At each end of the lift, a 6 mm steel cam on a crane's mast trips a switch that rides on the carriage. The cam has to stand off the mast, and I need the piece between them. Take the mast's face as zero. The carriage's guide rollers pass up to 27 mm out, partly under the cam, and the switch's face passes at 42.5 mm. It should see the cam from 5 to 8 mm away. Two M6 x 45 screws, 90 mm apart and one above the other, go through cam and spacer into a 6 mm mast wall. They sit 18 mm from where the mast's corner begins to round. No force acts on the cam, as the switch is inductive. We need 200 pieces a year.

Two gaps set the height. At 30 mm the cam lies from 30 to 36 mm out. That is 42.5 - 36 = 6.5 mm from the switch's face, in the middle of its range, and 30 - 27 = 3 mm clear of the rollers.

One piece takes both screws, so the cam rests on a single flat face. It is 120 mm long, 15 mm past each screw, and 25 mm wide, so it ends 5.5 mm before the mast's corner begins to round.

No force acts on it, so I saw it from plain S235 bar of 30 x 25 mm and drill two 6.6 mm holes in a jig. The screws pass 36 mm of cam and spacer, and their last 9 mm fill the thread in the 6 mm wall. The piece is painted.

The part in CadQuery (millimetres):

```python
"""Cam spacer. Holds the cam clear of the side rollers."""

import cadquery as cq

CLEAR = {3: 3.4, 4: 4.5, 5: 5.5, 6: 6.6, 8: 9, 10: 11, 12: 14, 16: 18, 20: 22}  # ISO 273 medium, but M12 and M16 are 0.5 wider
CAM_OUT = 30
CAM_SCREWS = [(0, -45), (0, 45)]

result = (
    cq.Workplane("XY")
    .rect(25, 120)
    .pushPoints(CAM_SCREWS)
    .circle(CLEAR[6] / 2)
    .extrude(CAM_OUT)
)
```
